An encoder with its own bearings sits on the end of a motor's shaft. Something must stop its housing from turning without forcing those bearings when the shaft runs slightly out of true.

Heights are from the floor of the round well, 92 mm across, in which it sits:
- Encoder housing: 62 mm across. Its foot is a boss 37 mm across at height 7, with two M3 threads 31 mm apart. The rest of its underside is at height 8.
- Floor: two M4 threads 73 mm apart, on the same line, for pan-head screws driven from above past the housing.
- Turning parts in the middle: 20 mm across up to height 4, 15 mm above it.
- The housing must be adjustable by at least 8° each way, then locked.
- Warm, dry, constant small movement.
- 1,200 a year.

The mount has to be stiff in rotation, but soft along the shaft and in tilt. A thin, wide strip does that: 0.3 mm stainless spring steel, 32 mm wide. It is laser-cut, and both wings are stepped down from the centre plate to the floor.

The centre plate lies under the housing's boss with its top at height 7. Beyond the boss there is 1 mm of air above it, so the strip can flex from a radius of 18.5 mm out to the legs at 29 mm. The bends have an inside radius of 1.6 mm, over five times the thickness, which spares the hard strip from cracking.

Each wing has a curved slot for its M4 screw, 20° long, so the housing turns 10° each way. The screw heads sit just outside the housing, where a driver reaches them. The wings end at a radius of 44.5 mm, 1.5 mm clear of the well. The 23 mm centre hole clears the turning hub by 4 mm.

CAD program (FreeCAD, mm):

```python
"""Wing mount."""

import math
import FreeCAD as App
import Part
from FreeCAD import Vector

WING_T, WING_W, WING_R, WING_BEND, WING_RADIUS, WING_HOLE_R, WING_SCREW_R, WING_SLOT_ARC = 0.3, 32, 44.5, 29, 1.6, 11.5, 36.5, 20
ENCODER_AT = 7
ENCODER_FOOT_R = 15.5
METRIC = {3: (0.5, 3.4), 4: (0.7, 4.5), 5: (0.8, 5.5), 6: (1, 6.6), 8: (1.25, 9), 10: (1.5, 11), 12: (1.75, 13.5)}
CUT_Z, CUT_H = -1, ENCODER_AT + 2  # cutting tools reach 1 mm past the part, below and above


def polar(r, angle):
    return r * math.cos(math.radians(angle)), r * math.sin(math.radians(angle))


def ring_of(r, count, start=0):
    return [polar(r, start + 360 * k / count) for k in range(count)]


def half_section(points, y):
    """A section parallel to the XZ plane, through the points (x, z), or (x, z, radius of that right-angled corner)."""
    corners = [Vector(p[0], y, p[1]) for p in points]
    bends = []
    for i, p in enumerate(points):
        corner = corners[i]
        radius = p[2] if len(p) == 3 else 0
        back = (corners[i - 1] - corner).normalize() * radius
        ahead = (corners[(i + 1) % len(corners)] - corner).normalize() * radius
        middle = corner + (back + ahead) * (1 - math.sqrt(0.5))
        bends.append((corner + back, middle, corner + ahead))
    edges = []
    for i, (start, middle, end) in enumerate(bends):
        edges.append(Part.LineSegment(bends[i - 1][2], start).toShape())
        if len(points[i]) == 3:
            edges.append(Part.Arc(start, middle, end).toShape())
    return Part.Face(Part.Wire(edges))


def clearance(d):
    return METRIC[d][1] / 2


def hole(r, x=0, y=0):
    return Part.makeCylinder(r, CUT_H, Vector(x, y, CUT_Z))


def wing_slot():
    """The arc-shaped screw slot of the wing on +x."""
    r, a = clearance(4), WING_SLOT_ARC / 2

    def at(radius, angle):
        return Vector(*polar(radius, angle), CUT_Z)

    def tip(angle, heading):
        return at(WING_SCREW_R, angle) + Vector(*polar(r, heading), 0)

    near, far = WING_SCREW_R - r, WING_SCREW_R + r
    wire = Part.Wire([
        Part.Arc(at(far, -a), at(far, 0), at(far, a)).toShape(),
        Part.Arc(at(far, a), tip(a, a + 90), at(near, a)).toShape(),
        Part.Arc(at(near, a), at(near, 0), at(near, -a)).toShape(),
        Part.Arc(at(near, -a), tip(-a, -a - 90), at(far, -a)).toShape(),
    ])
    return Part.Face(wire).extrude(Vector(0, 0, CUT_H))


ENCODER_FEET = ring_of(ENCODER_FOOT_R, 2)

t, inner, outer, leg = WING_T, WING_RADIUS, WING_RADIUS + WING_T, WING_BEND
top = [(WING_R + 1, t), (leg, t, inner), (leg, ENCODER_AT, outer)]
bottom = [(leg - t, ENCODER_AT - t, inner), (leg - t, 0, outer), (WING_R + 1, 0)]
half = [*top[::-1], *bottom[::-1]]
section = half_section([*half, *[(-x, *rest) for x, *rest in reversed(half)]], -WING_W / 2)
mount = section.extrude(Vector(0, WING_W, 0))

# Round wing ends; the quarter turn keeps the cylinder's seam off them
disc = hole(WING_R)
disc.rotate(Vector(0, 0, 0), Vector(0, 0, 1), 90)
mount = mount.common(disc)

slot = wing_slot()
mount = mount.cut([
    hole(WING_HOLE_R),
    *[hole(clearance(3), x, y) for x, y in ENCODER_FEET],
    slot,
    slot.rotated(Vector(0, 0, 0), Vector(0, 0, 1), 180),
])

result = mount
Part.show(result)
```
